- Keeps a ball bearing in its seat in a robot joint's motor. 3,000 a year.
- Datum: the bearing's axis, and the face of its outer ring.
- Bearing: 30 × 42 × 7 mm. Its inner ring, up to Ø35, turns at 3,000 rpm and must not be touched. The outer ring stands 0.05 mm proud of its aluminium carrier.
- Carrier: a flat Ø60 face with four M2.5 threads on a 50 mm circle, at 45° to the main axes.
- The shaft passes through at Ø32.6. A Ø65 collar on it turns 3 mm above the datum.
- Axial thrust: 270 N either way.

Only 3 mm lie between the bearing and the turning collar, and that decides the shape: a flat ring of 2 mm sheet with countersunk screws. Raised heads would hit the collar; flush ones leave 1 mm of air.

The ring is Ø60 outside, like the carrier. Its Ø39.4 bore laps 1.3 mm over the bearing's outer ring and stays more than 2 mm clear of the inner one. As the bearing stands 0.05 mm proud, the ring meets it before the carrier, so the screws really clamp it.

Only four screws hold the ring, so the thrust bends it most midway between them. Cut it there across a diameter: on each half the bearing pushes with 135 N at 13.0 mm from the cut, and two screws hold 135 N at 17.7 mm. Over two sections of 10.3 × 2 mm, 135 × 4.7 N mm gives about 46 MPa, and each screw sees under 70 N. Ordinary DC01, good for 140 MPa before it yields, is enough. It is laser cut, drilled and countersunk in a jig, and zinc plated against rust.

CAD program (FreeCAD, mm):

```python
"""Main bearing retainer. Clamps the front bearing's outer ring against the wave generator's thrust: 270 N either way at J1 and J2."""

import FreeCAD as App
import Part
from FreeCAD import Vector
from math import cos, radians, sin

CLEAR = {2: 2.4, 2.5: 2.9, 3: 3.4, 4: 4.5, 5: 5.5, 6: 6.6, 8: 9, 10: 11}

bearing = (30, 42, 7)  # bore, outside, width
RETAINER = 2


def polar(r, angle, z=0):
    return Vector(r * cos(radians(angle)), r * sin(radians(angle)), z)


def spaced(count, start=0):
    return [start + 360 * k / count for k in range(count)]


def circle_of(pcd, angles, z=0):
    return [polar(pcd / 2, a, z) for a in angles]


def turned(points):
    """Revolves a closed (r, z) outline about the z axis."""
    outline = [Vector(r, 0, z) for r, z in points]
    face = Part.Face(Part.makePolygon(outline + outline[:1]))
    return face.revolve(Vector(0, 0, 0), Vector(0, 0, 1), 360)


def hole_tools(places, d, depth, countersink):
    """Each place lies at a mouth, with z pointing out of the metal."""
    r = d / 2
    mouth = [(countersink / 2 + 0.5, 0.5), (r, r - countersink / 2)]
    end = [(r, -depth - 0.5), (0, -depth - 0.5)]
    tool = turned([(0, 0.5), *mouth, *end])
    return [tool.translated(place) for place in places]


def retainer_size(bearing):
    """Bore, which clears the bearing's inner ring, screw circle and outside."""
    return bearing[1] - 2.6, bearing[1] + 8, bearing[1] + 18


bore, pcd, outside = retainer_size(bearing)
thickness = RETAINER
screws = circle_of(pcd, spaced(4, 45), thickness)

piece = Part.makeCylinder(outside / 2, thickness)
piece = piece.cut(Part.makeCylinder(bore / 2, thickness + 2, Vector(0, 0, -1)))
for tool in hole_tools(screws, CLEAR[2.5], thickness, countersink=5.6):
    piece = piece.cut(tool)

result = piece
Part.show(result)
```
